- Holds one distance sensor upright at the edge of a small main board, looking outward. This is its outline and drilling only.
- Origin: the middle pin of a right-angle header, with x along the pin row and y up.
- Header: five pins, 0.4 mm square, at 1.27 mm pitch, all at y 0; the main board's top is at y −2.5.
- Sensor: 4.4 mm wide and 2.4 mm high, centred at x 0.4, y 3.1. Two small capacitors go beside it.
- Room: 14 mm wide between neighbouring boards, and up to y 9.5.
- The animal that carries it runs into walls: 1.5 N square on the face, at worst at the top edge.
- It rides on an insect, so grams count.
- 60 a year, in dry air.

A plain FR4 board, 0.8 mm thick, is enough, and any board house makes it.

The pins set the lower half. Five 0.65 mm holes pass a 0.4 mm square pin, which is 0.57 mm across its corners. The board reaches 1.2 mm below the row, which leaves 0.88 mm of laminate under the holes and 1.3 mm of air above the main board. At 7.6 mm wide it has 0.94 mm outside the end holes.

The sensor sets the top. Its upper edge is at y 4.3 and the board ends at 5.6, so the height is 6.8 mm. Corners are rounded to 0.8 mm.

The weakest line is the hole row. 1.5 N at the top edge gives 1.5 × 5.6 = 8.4 N·mm on a section 4.35 mm wide and 0.8 mm thick: 18 MPa, little for this laminate. Each board weighs under 0.1 g.

The model, in FreeCAD:

```python
"""Ranger board."""

import FreeCAD as App
import Part
from FreeCAD import Vector

HEADER_WAYS = 5
HEADER_PITCH = 1.27
PIN_HOLE = 0.65
HEADER_XS = [(k - (HEADER_WAYS - 1) / 2) * HEADER_PITCH for k in range(HEADER_WAYS)]
RANGER_BOARD_W, RANGER_BOARD_H, RANGER_BOARD_T, RANGER_BOARD_R, RANGER_HOLES_UP = 7.6, 6.8, 0.8, 0.8, 1.2

board = Part.makeBox(
    RANGER_BOARD_W, RANGER_BOARD_H, RANGER_BOARD_T,
    Vector(-RANGER_BOARD_W / 2, -RANGER_HOLES_UP, 0),
)
corners = [
    e for e in board.Edges
    if abs(e.BoundBox.ZLength - RANGER_BOARD_T) < 0.01
]
board = board.makeFillet(RANGER_BOARD_R, corners)

holes = [
    Part.makeCylinder(PIN_HOLE / 2, RANGER_BOARD_T + 2, Vector(x, 0, -1))
    for x in HEADER_XS
]
result = board.cut(holes)
Part.show(result)
```
